- The part carries an encoder's glass disc on the rear end of a motor shaft, at up to 4000 rpm.
- Datum: the disc's front face, z = 0, and the shaft's axis; forward is positive.
- Shaft: 6 h6, its end at z = -1.1, with an M3 thread 7 mm deep.
- Disc: 26 mm across, 1 mm thick, bore 11.6 mm. It is pushed true under a microscope by a ring at 8.5 mm radius, which must stay in sight, and then bonded. It may wobble 0.02 mm at its seat.
- Encoder base: an 11.8 mm bore from z = 2.4 to 6.4, where the motor bracket's wall begins. The hub should fill that bore closely without touching.
- A sensor faces the disc from z = 0.5, outside 7.5 mm radius.
- Any angle on the shaft will do, as the encoder stores it.
- Needed: 20,000 a year, at up to 85 °C.

Wobble of the disc's seat matters most, so bore and seat are turned in one holding. Stainless 303 cuts cleanly and needs no coating, which would change the 6.01 mm bore.

The body is 11.3 mm across. In the disc's 11.6 mm bore that leaves 0.15 mm to push the disc each way, and in the encoder base it leaves a gap of 0.25 mm that works as a seal. A collar 14 mm across and 1 mm thick gives the disc a seat 1.2 mm wide, and ends inside both the centring ring and the sensor.

The bore is 7 mm deep and its floor sits on the shaft's end, which sets the disc's height. One M3 screw through the 2 mm web clamps it there at any angle, so there is no key or flat. The hub is 9 mm long and stops 0.5 mm before the bracket.

The part in CadQuery (millimetres):

```python
"""Disc hub. The disc's seat is z = 0. The screw draws the bore's floor on to the shaft's end at any angle: the angle to the rotor's poles is measured on the finished motor, and stored in the encoder."""

import cadquery as cq

LEAD_IN = 0.3
CLEAR = {2.5: 2.9, 3: 3.4}  # clearance hole of each screw
FLANGE_T = 6
BODY_L = 54.5
BRACKET_Z = -FLANGE_T - BODY_L
BRACKET_T = 7
RECESS = 3.5
TAIL_D = 6
TAIL_END_Z = -71.5
BASE_T = 4
BASE_Z = BRACKET_Z - BRACKET_T + RECESS
DETECTOR_T = 1
SENSOR_H, OPTICAL_GAP = 0.9, 0.5
DISC_BORE = 11.6
CENTRING_PLAY = 0.3
DISC_Z = BASE_Z - BASE_T - DETECTOR_T - SENSOR_H - OPTICAL_GAP
DISC_HUB_L, DISC_HUB_WEB, DISC_SEAT_D, DISC_SEAT_T = 9, 2, 14, 1


def half_section(*points):
    """A profile of radii and heights, to revolve about Z."""
    return cq.Workplane("XZ").polyline(points).close()


body, bore, floor = (DISC_BORE - CENTRING_PLAY) / 2, (TAIL_D + 0.01) / 2, TAIL_END_Z - DISC_Z
rear = floor - DISC_HUB_WEB
front = rear + DISC_HUB_L
hub = half_section(
    (CLEAR[3] / 2, rear), (body - LEAD_IN, rear), (body, rear + LEAD_IN), (body, 0),
    (DISC_SEAT_D / 2, 0), (DISC_SEAT_D / 2, DISC_SEAT_T), (body, DISC_SEAT_T), (body, front - LEAD_IN),
    (body - LEAD_IN, front), (bore + LEAD_IN, front), (bore, front - LEAD_IN), (bore, floor), (CLEAR[3] / 2, floor),
).revolve(360, (0, 0, 0), (0, 1, 0))

result = hub
```
